A circuit board is to join the nine coils of a stator and pass on its three phases: 400 V mains, 5.3 A peak, 5,000 a year. It lies flat on the insulator behind the coils, round the shaft axis. Angles count from +x, with y up.

- Coil ends: tinned wires of 0.55 mm, two at each tooth, 24.5 mm out along the tooth and 3.5 mm to either side. Teeth stand at 90° and every 40°.
- Pegs: 1.4 mm, 27 mm out, at 10°, 170° and 290°.
- Thermistor: its two 0.8 mm leads, side by side, rise 25.6 mm out at 70° and must stay 3 mm from copper.
- Phase leads: three, 0.5 mm², run on to a lane about 26 mm out at 105°.
- Rotor: 34.4 mm across; it is passed through the middle at assembly.
- Housing bore: 60.6 mm.

The winding may reach 155 °C.

Joining eighteen wire ends by hand, with sleeves, would be slow and easy to get wrong. A ring of FR4 puts each end in a hole of its own, where it is soldered. I use high-temperature laminate, 1.6 mm thick.

The ring is 59.6 mm outside, 0.5 mm clear of the housing all round. Inside it is 37 mm, which lets the rotor pass with 1.3 mm on each side.

The coil ends get 0.85 mm holes, so that eighteen wires find their places together. The pegs get 1.6 mm holes; they are unevenly spaced, and the board goes on one way only. The three phase holes, 1.1 mm, lie 26 mm out at 90°, 110° and 130°, on both sides of the lane that the leads enter. The thermistor's leads share one 2.4 mm hole at 70°, midway between two teeth, with the nearest coil ends about 5 mm away.

CAD program (FreeCAD, mm):

```python
"""Winding board."""

import math
import FreeCAD as App
import Part
from FreeCAD import Vector

SLOTS = 9
SLOT_OUT = 26
TOP_TOOTH, HALF_SLOT = 90, 180 / SLOTS
CAP_WALL = 2
PEG_D = 1.4
PEG_TEETH = (2, 5, 7)
PEG_AT = SLOT_OUT + CAP_WALL / 2
TAIL_AT = (24.5, 3.5)
TAIL_HOLE = 0.85
PCB_T = 1.6
RING_OD = 59.6
RING_ID = 37
PHASE_R, PHASE_ANGLES, PHASE_HOLE = 26, (130, 110, 90), 1.1  # U, V, W
PTC_AT = 25.6
PTC_ANGLE = TOP_TOOTH - HALF_SLOT
PTC_HOLE = 2.4
TEETH = [TOP_TOOTH + 2 * HALF_SLOT * k for k in range(SLOTS)]


def turned(x, y, angle):
    """The point x, y swung about the origin."""
    c, s = math.cos(math.radians(angle)), math.sin(math.radians(angle))
    return x * c - y * s, x * s + y * c


COIL_PADS = [[turned(TAIL_AT[0], side * TAIL_AT[1], angle) for side in (-1, 1)] for angle in TEETH]
PHASE_PADS = [turned(PHASE_R, 0, angle) for angle in PHASE_ANGLES]
PEGS, PTC_PLACE = [turned(PEG_AT, 0, TEETH[k]) for k in PEG_TEETH], turned(PTC_AT, 0, PTC_ANGLE)
RING_HOLES = [(at, PEG_D + 0.2) for at in PEGS] + [(PTC_PLACE, PTC_HOLE)]

holes = RING_HOLES + [(at, TAIL_HOLE) for pair in COIL_PADS for at in pair] + [(at, PHASE_HOLE) for at in PHASE_PADS]
board = Part.makeCylinder(RING_OD / 2, PCB_T)
board = board.cut(Part.makeCylinder(RING_ID / 2, PCB_T + 2, Vector(0, 0, -1)))
for (x, y), d in holes:
    board = board.cut(Part.makeCylinder(d / 2, PCB_T + 2, Vector(x, y, -1)))

result = board
Part.show(result)
```
